The floor of a benchtop plate robot carries two rails and a rear frame. x is from the middle, y forward from the machine's rear plane.
- Rails 14 mm wide, 860 long, at y 100 and 176, parallel. Each has 29 M3 screws at 30 mm pitch, reaching 10 mm below the rail.
- Feet under both ends, about 600 mm apart: M5 from below at x ±367, y 51.5 and 151.5.
- Posts, M4 from below: x ±427, y 12 and 56, with 4 mm dowels at y 34; also x −23, y 12.
- Motor, four M3 from below: 31 mm square about x −400, y 34.
- From above: M4 at x 400, y 20 and 48, and at x ±381, y 60; M3 at x −352, y 18.5.
- Rear panel, 2 mm thick: M4 at x ±200, 6 mm above the underside.
- Robot load 100 N at mid-span; sag under 0.5 mm.
- Room 870 × 205 mm. Spills, ethanol. 100 a year.

The rails need a straight, stiff floor, and everything else is screwed into it or through it. One sawn 6061-T6 plate, 864 × 201 × 12 mm, does both.

As a beam over 600 mm it has I = 201 × 12³ / 12 = 28,900 mm⁴. 100 N in the middle bends it about 0.23 mm, and its own weight adds little.

Each rail lies in a seat 1.5 mm deep, against its front shoulder. The seat is 1 mm wider at the back, so the rail can be pushed home. Both seats are milled in one set-up, which makes them parallel. The 10.5 mm left under the seats takes the rail screws' full 10 mm of thread.

Holes for the posts and motor are counterbored 4.5 mm from below, so that no head stands out. The plate stops 2 mm short of the rear plane to let the panel cover its edge. Anodising, masked at the contact faces, protects it from spills and wiping.

The model, in CadQuery:

```python
"""Base. The rear plane is y = 0 and the front lies at minus y; z is from the bench, 10 mm below the plate."""

import cadquery as cq

CLEAR = {2.5: 2.9, 3: 3.4, 4: 4.5, 5: 5.5}  # clearance holes
SINK = {3: 6.5, 4: 8, 5: 10}  # counterbores
SNUG = 0.02
WIDTH, DEPTH, HOUSING, PANEL_T = 864, 203, 68, 2
FOOT_L = 130
FOOT_H = 10
DECK = 22
FOOT_X, FOOT_SCREWS = (WIDTH - FOOT_L) / 2, [(0, -50), (0, 50)]
MID_Y = -HOUSING / 2
POST_T = 10
POST_SCREW_Y = 22
PROP_X = -23
PROP_Y = -12
POST_SCREWS = [(s * (WIDTH - POST_T) / 2, MID_Y + t * POST_SCREW_Y) for s in (-1, 1) for t in (-1, 1)] + [(PROP_X, PROP_Y)]
DOWEL_D = 4
POST_DOWELS = [(s * (WIDTH - POST_T) / 2, MID_Y) for s in (-1, 1)]
REAR_EDGE_X = (-200, 200)
REAR_LOW = 16
RAIL_W = 14
RAIL_Z = 20.5
RAIL_GAUGE = 76
RAIL_HOLES = [30 * i for i in range(-14, 15)]
RACK_Y = -138
TRAVEL = 361
PULLEY_X = 400
NEMA17 = 31
TENSIONER_SCREWS = [(0, -14), (0, 14)]
TONGUE_W = 30
BUFFER_D = 10
SWITCH_HOLE = 23
TRAVEL_HOME = (9 - TRAVEL, -41.5)
BUFFERS = [(s * (TRAVEL + (TONGUE_W + BUFFER_D) / 2), -60) for s in (-1, 1)]
TOP = cq.Workplane("XY", origin=(0, 0, DECK))
BOTTOM = cq.Workplane("XY", origin=(0, 0, FOOT_H))
REAR = cq.Workplane("XZ", origin=(0, -PANEL_T, 0))


def square(pitch, x=0, y=0):
    return [(x + s * pitch / 2, y + t * pitch / 2) for s in (-1, 1) for t in (-1, 1)]


def shifted(points, x, y):
    return [(x + u, y + v) for u, v in points]


def both(points):
    return [(s * x, y) for s in (1, -1) for x, y in points]


rails = [RACK_Y + s * RAIL_GAUGE / 2 for s in (-1, 1)]
base = (
    cq.Workplane("XY", origin=(0, -(DEPTH + PANEL_T) / 2, (FOOT_H + DECK) / 2))
    .box(WIDTH, DEPTH - PANEL_T, DECK - FOOT_H)
    .copyWorkplane(TOP)
    # each rail lies against the front shoulder of its seat
    .pushPoints([(0, y + 0.5) for y in rails])
    .rect(WIDTH, RAIL_W + 1)
    .cutBlind(RAIL_Z - DECK)
    .pushPoints([(x, y) for x in RAIL_HOLES for y in rails] + shifted([TRAVEL_HOME], 0, SWITCH_HOLE))
    .hole(3)
    .pushPoints(POST_DOWELS)
    .hole(DOWEL_D + SNUG)
    .pushPoints(BUFFERS + shifted(TENSIONER_SCREWS, PULLEY_X, MID_Y))
    .hole(4)
    .pushPoints(both(shifted(FOOT_SCREWS, FOOT_X, -DEPTH / 2)))
    .hole(5)
)
for size, at in ((4, POST_SCREWS), (3, square(NEMA17, -PULLEY_X, MID_Y))):
    base = base.copyWorkplane(TOP).pushPoints(at).hole(CLEAR[size])
    base = base.copyWorkplane(BOTTOM).pushPoints(at).circle(SINK[size] / 2).cutBlind(4.5)
base = base.copyWorkplane(REAR).pushPoints([(x, REAR_LOW) for x in REAR_EDGE_X]).circle(4 / 2).cutBlind(11)

result = base
```
